- Ties a brush head's frame together behind its back plate, where a slot for the brush's drive weakens the plate.
- Datum: the plate's rear face, the slot's middle, and the level on which two drive brackets stand.
- The slot is 44 mm wide and starts 4 mm below that level.
- The brackets are 8 mm thick, 20 to 30 mm to either side of the middle. Their feet reach 34 mm back from the plate and are welded down, also behind the feet.
- To the left, a lug's face lies at 116 mm; to the right, an arm's face at 208.75 mm. Both are to be tied in.
- A hose clip passes 9 mm below the level.
- Load: a wall hit at one brush end twists the brackets about the vertical with 620 N m; hood and plate take half.
- Sewage; 12 a year.

The twist wants to bend the frame in the horizontal plane, so the rib is a flat bar lying down, with its depth pointing to the rear. It reaches from the lug to the arm, 324.75 mm, and crosses the slot.

Its share is 310 N m, brought in near the slot. The longer side, 210 of 325 mm, then bends with 200 N m. A bar 40 mm deep and 6 mm thick has 1,600 mm³, which gives 125 MPa, against 205 where 316 stainless yields.

The depth of 40 mm also leaves 6 mm behind the 34 mm feet for a weld. The thickness of 6 mm leaves 3 mm over the hose clip.

A plain rectangle without holes is cut by laser from 316 plate. Its edges are broken by 0.3 mm, as hands reach it when the hose is changed.

CAD program (FreeCAD, mm):

```python
"""Head rib. x runs to the rear from the back plate's rear face, y = 0 is the arm's face, 208.75 to the right of the slot's middle, and the brackets stand on the top at z = 6."""

import FreeCAD as App
import Part
from FreeCAD import Vector

EDGE_BREAK = 0.3  # brushed or milled onto the cut edges of pieces that are too long for the tumbler
BUSH_FLANGE_T = 1.5  # of the polymer bushes
SHIM_T, END_PLAY = 2, 0.25  # shims on both sides of each pivot bush are picked to suit the weldments
PLATE_T = 8
SIDE_Y = 197
HEAD_ARM_Y = SIDE_Y + PLATE_T + SHIM_T + END_PLAY + BUSH_FLANGE_T
CYLINDER_Y = -135
CYLINDER_GAP = 22
HEAD_RIB_W = 40
HEAD_RIB_T = 6
HEAD_RIB_L = HEAD_ARM_Y - CYLINDER_Y - CYLINDER_GAP / 2 - PLATE_T


def break_edges(plate, size, t):
    """Chamfers the rims of the plate, t thick. Size 0 leaves the blank as cut."""
    if not size:
        return plate
    rims = [e for e in plate.Edges if abs(e.CenterOfMass.z - t / 2) > t / 4]
    return plate.makeChamfer(size, rims)


edge = EDGE_BREAK

# bridges the back plate's slot under the chain case, and ties both case brackets to the inner lug and the right arm
rib = Part.makeBox(HEAD_RIB_W, HEAD_RIB_L, HEAD_RIB_T, Vector(0, -HEAD_RIB_L, 0))
rib = break_edges(rib, edge, HEAD_RIB_T)

result = rib
Part.show(result)
```
